We need a mount that hangs a small motor under a foam wing, two per airplane and 200,000 a year. Use the motor's axis and front face as datum.

The can is 7 mm across and 16 mm long, with a 1 mm shaft in front and two 0.8 mm leads behind. The leads arrive with a plug of 4.1 × 5.7 mm already on them. The propeller's hub starts 2.3 mm ahead of the face. The wing's underside is a flat foam seat 5.4 mm above the axis, 15 mm wide, from 2.5 mm behind the face; the foam can carry a moulded ridge if you want one. A foam fairing stands 18.8 mm behind the face.

Thrust is 0.14 N forward, torque 0.7 mN·m, 1.5 at stall. The motor gives off about 1.4 W. The thrust line must come out right without a jig.

The forces are tiny; fitting the motor, cooling it and aiming it shape this part. It is an ABS sleeve 9.8 mm across with walls of 1.2 mm, drawn from the mould along its bore.

The plug measures 7.0 mm corner to corner, so it can't pass a lip that stops a 7 mm can. A slit on the wing side, 1.2 mm wide at the rear, lets the leads drop in sideways, and the can follows from the front until it meets a lip. The bore tapers for draft, so four ribs, each 0.07 mm tight, centre the can, and the slit lets the sleeve spring. The gaps between them take a drop of cement for when it's hot.

Six slots round the rear let heat out. The foot, 14 mm wide, gives the glue its area. There the slit opens into a V, 3.6 mm at the top, which a foam ridge can enter to set the thrust line.

The model, in FreeCAD:

```python
"""Motor holder.

The origin lies on the motor's axis at the sleeve's front end, 0.8 mm behind the motor's front face; z points forward, y toward the wing.
"""

import math
import FreeCAD as App
import Part
from FreeCAD import Vector


def tan(degrees):
    return math.tan(math.radians(degrees))


WALL = 1.2  # of the ABS mouldings
DRAFT = 0.7
SHUT_OFF = 3  # where steel shuts on steel
MOTOR_D = 7
MOTOR_L = 16
HOLDER_D, HOLDER_BORE, HOLDER_LIP, LIP_D = 9.8, (7.32, 7.04), WALL, 4.2  # the bore at its mouth and at the lip
CRUSH_RIBS, CRUSH = 4, 0.07  # ribs by which the can springs the slit sleeve open
SLIT_W, SLIT_MOUTH, SLIT_UP = 1.2, 3.6, 4.2  # lets the leads in sideways; from that height it opens to a V
MOTOR_PROUD = 0.8
HOLDER_L = MOTOR_L - MOTOR_PROUD + HOLDER_LIP
FOOT_W, FOOT_T, FOOT_UP, FOOT_BACK, SADDLE_W = 14, 1.4, 5.4, 2.5, 6
VENTS, VENT_PITCH, VENT_W, VENT_L = 6, 45, 1.5, 5.5

Z = Vector(0, 0, 1)


def post(diameter, height, place):
    """A drafted boss from the given place, up or down."""
    tip = diameter / 2 - abs(height) * tan(DRAFT)
    return Part.makeCone(diameter / 2, tip, abs(height), place, Vector(0, 0, math.copysign(1, height)))


def mirrored_wire(half, z):
    """A closed outline at height z from the points of its +x half."""
    points = [Vector(x, y, z) for x, y in half] + [Vector(-x, y, z) for x, y in half[::-1]]
    return Part.makePolygon(points + points[:1])


def holder_vents():
    """Cooling slots: ribs of the mould that come in from the rear and shut on the core."""
    x, y, inset = 3.3 / 2, VENT_W / 2, VENT_L * tan(SHUT_OFF)
    vent = Part.makeWedge(-x, 0, -y, -y + inset, -x + inset, x, VENT_L, y, y - inset, x - inset)
    vent.rotate(Vector(0, 0, 0), Vector(1, 0, 0), 90)  # the wedge narrows along y
    vent.translate(Vector(HOLDER_D / 2 - 0.1, 0, -HOLDER_L))
    start = -90 - VENT_PITCH * (VENTS - 1) / 2
    return [vent.rotated(Vector(0, 0, 0), Z, start + i * VENT_PITCH) for i in range(VENTS)]


def holder_bore():
    """The drafted seat of the 7 mm can; ribs grip it along its length, and the cement lies between them."""
    depth, (mouth, seat) = HOLDER_L - HOLDER_LIP, HOLDER_BORE
    bore = Part.makeCone(seat / 2, mouth / 2, depth, Vector(0, 0, -depth))
    r = MOTOR_D / 2 - CRUSH
    points = [Vector(r + x, y, -0.8) for x, y in [(0, 0), (0.5, -0.3), (0.5, 0.3), (0, 0)]]
    rib = Part.Face(Part.makePolygon(points)).extrude(Vector(0, 0, -depth))
    ribs = [rib.rotated(Vector(0, 0, 0), Z, (180 + 360 * i) / CRUSH_RIBS) for i in range(CRUSH_RIBS)]
    return bore.cut(ribs)


def holder_slit():
    """A blade of the bore's core, along the side that faces the wing: a motor goes in with its plug already on its leads."""
    flank = (SLIT_MOUTH - SLIT_W) / 2 / (FOOT_UP - SLIT_UP)

    def section(z, grow, top):
        half = [(SLIT_W / 2 + grow, 0), (SLIT_W / 2 + grow, SLIT_UP), (SLIT_W / 2 + grow + flank * (top - SLIT_UP), top)]
        return mirrored_wire(half, z)
    top = FOOT_UP + 0.5
    return Part.makeLoft([section(-HOLDER_L, 0, top), section(0, HOLDER_L * tan(DRAFT), top + HOLDER_L * tan(SHUT_OFF))], True, True)


def holder_foot():
    """The foot and its saddle, drafted toward the rear."""
    def section(z, inset):
        half = [
            (SADDLE_W / 2 - inset, 3 + inset),
            (SADDLE_W / 2 - inset, FOOT_UP - FOOT_T + inset),
            (FOOT_W / 2 - inset, FOOT_UP - FOOT_T + inset),
            (FOOT_W / 2 - inset, FOOT_UP - inset),
        ]
        return mirrored_wire(half, z)
    return Part.makeLoft([section(-HOLDER_L, (HOLDER_L - FOOT_BACK) * tan(0.55)), section(-FOOT_BACK, 0)], True, True)


place = Vector(0, 0, -FOOT_BACK)
holder = post(HOLDER_D, FOOT_BACK, place).fuse([post(HOLDER_D, FOOT_BACK - HOLDER_L, place), holder_foot()]).removeSplitter()
holder = holder.cut(holder_bore())
holder = holder.cut(Part.makeCylinder(LIP_D / 2, HOLDER_L + 2, Vector(0, 0, -HOLDER_L - 1)))
front = max(holder.Faces, key=lambda f: f.CenterOfMass.z)
holder = holder.makeChamfer(0.25, front.Edges)
holder = holder.cut(holder_vents() + [holder_slit()])

result = holder.removeSplitter()
Part.show(result)
```
